- Job: second reduction gear of a hobby servo, passing 0.039 N·m at stall and turning at 900 rpm when free.
- Datum: underside of its wheel. Both mating gears share one axis, 6.475 mm from this one, and have 20° teeth.
- Driver: acetal pinion, 9 teeth, module 0.3, shift +0.55, up to 1.35 mm high.
- Driven wheel: glass-filled nylon, 29 teeth, module 0.35, shift −0.15, from 1.4 to 3.7 mm.
- Axle: fixed steel pin, 0.9 mm. A boss round it, 2.6 mm across, rises to 0.35 mm; a stop in the cover sits at 3.95 mm.
- The speed must fall by about 3.8:1 at the driver and 3.6:1 at the driven wheel.
- Greased, damp air, up to 50 °C. Needed: 300,000 a year.

With the ratios and centres given, the wheel has 34 teeth at module 0.3 and the pinion 8 at module 0.35. The pinion carries 0.039 N·m / 1.4 mm = 28 N, with the mesh's friction included. I estimate about 65 MPa at its roots, and some 105 MPa at the notch, which rules out acetal. Glass-filled PBT bears about 130 MPa at room temperature, takes up little water, and runs against two different plastics. At 50 °C it bears only about 100 MPa, which still clears the 65 MPa at the roots but falls short of the 105 MPa at the notch. So the usual 30% of glass is not enough: the gear must be moulded in PBT with 50%, which bears about 150 MPa at room temperature and 115 MPa at 50 °C. That leaves only a tenth in hand at the notch, so the first mouldings must be stalled at 50 °C, at the full 0.039 N·m, before the gear is released.

It is one moulding, with the pinion on top of the wheel. The wheel's face is 1.1 mm, which keeps 0.3 mm clear of the driven wheel above it. The pinion runs on to 3.9 mm, past the whole driven face and 0.05 mm short of the stop.

A cup 2.9 mm across and 0.4 mm deep sits over the pin's boss, so the pin can have a deeper seat without raising the gear. The bore is 0.93 mm. Full round roots ease the notch, and three sunk gates fill the wheel evenly.

The model, in CadQuery:

```python
"""Gear two."""

from math import acos, cos, pi, radians, sin, tan
import cadquery as cq

RIB = 0.8
PRESSURE_ANGLE, BACKLASH = 20, 0.05  # each gear's backlash, in modules
WHEEL_2 = (0.3, 34, -0.5, 5.26, 4.82)
PINION_2 = (0.35, 8, 0.15, 1.82, 1.32)
FACE_1 = 0.8
FACE_2 = 1.1
FACE_3 = 2.3
GAP, STACK_GAP, END_PLAY = 0.2, 0.3, 0.05  # the stack gap lies where the end plays of three gears add up
RUN_PLAY = 0.03
CUP_D, CUP = 2.9, 0.4  # gears one and two sit over the bosses of their pins
GATES = 3
GATE_R = 2.3
GATE_WELL_D = 1.2
GATE_WELL_DEPTH = 0.3
DECK = -1.0
LEVEL_1 = DECK  # the levels are heights in the servo's case; this gear's own z = 0 lies at LEVEL_2
BRIDGE_UNDER = LEVEL_1 + FACE_1 + GAP + END_PLAY
BRIDGE_TOP = BRIDGE_UNDER + RIB
LEVEL_2 = BRIDGE_TOP + GAP
LEVEL_3 = LEVEL_2 + FACE_2 + STACK_GAP
LEVEL_4 = LEVEL_3 + FACE_3 + GAP
OUTER_PIN_D = 0.9
PIN_CHAMFER = 0.1


def from_below(x, y, z):
    """Where a hole enters a face that looks down."""
    return cq.Workplane(cq.Plane(origin=(x, y, z), xDir=(1, 0, 0), normal=(0, 0, -1)))


def gear_outline(teeth, heading=0, gap=False):
    """Involute toothing with full round roots; a tooth, or a gap, faces the heading. Under the base circle the flank is radial."""
    module, count, shift, tip, foot = teeth
    pitch_r = module * count / 2
    base_r = pitch_r * cos(radians(PRESSURE_ANGLE))
    thickness = pi / 2 + 2 * shift * tan(radians(PRESSURE_ANGLE)) - BACKLASH
    step = 2 * pi / count

    def involute(r):
        return tan(acos(base_r / r)) - acos(base_r / r)

    def at(r, angle):
        return cq.Vector(r * cos(angle), r * sin(angle), 0)

    start_r = max(base_r, foot)
    radii = [start_r + (tip - start_r) * share for share in (0, 0.04, 0.16, 0.36, 0.64, 1)]
    flank = [(r, thickness / count + involute(pitch_r) - involute(r)) for r in radii]
    foot_angle = flank[0][1]
    rising = [at(r, -half) for r, half in flank]
    falling = [at(r, half) for r, half in reversed(flank)]
    inward = at(-1, foot_angle - acos(base_r / start_r))
    tooth = [
        cq.Edge.makeSpline(rising),
        cq.Edge.makeThreePointArc(rising[-1], at(tip, 0), falling[0]),
        cq.Edge.makeSpline(falling),
    ]
    if foot < base_r:
        tooth = [
            cq.Edge.makeLine(at(foot, -foot_angle), rising[0]),
            *tooth,
            cq.Edge.makeLine(falling[-1], at(foot, foot_angle)),
        ]
    root = cq.Edge.makeTangentArc(at(foot, foot_angle), inward, at(foot, step - foot_angle))
    edges = [
        edge.rotate(cq.Vector(0, 0, 0), cq.Vector(0, 0, 1), heading + (k + gap / 2) * 360 / count)
        for k in range(count)
        for edge in [*tooth, root]
    ]
    return cq.Workplane("XY").add(cq.Wire.assembleEdges(edges)).toPending()


height = LEVEL_4 - LEVEL_2

pinion = gear_outline(PINION_2).extrude(height - FACE_2).translate((0, 0, FACE_2))

gear = (
    gear_outline(WHEEL_2, gap=True)
    .extrude(FACE_2)
    .union(pinion)
    .copyWorkplane(cq.Workplane("XY"))
    .circle(CUP_D / 2)
    .cutBlind(CUP)
    .copyWorkplane(cq.Workplane("XY"))
    .polarArray(GATE_R, 0, 360, GATES)
    .circle(GATE_WELL_D / 2)
    .cutBlind(GATE_WELL_DEPTH)
    .copyWorkplane(from_below(0, 0, CUP))
    .pushPoints([(0, 0)])
    .cskHole(OUTER_PIN_D + RUN_PLAY, OUTER_PIN_D + 2 * PIN_CHAMFER, 90, height)
)

result = gear
```
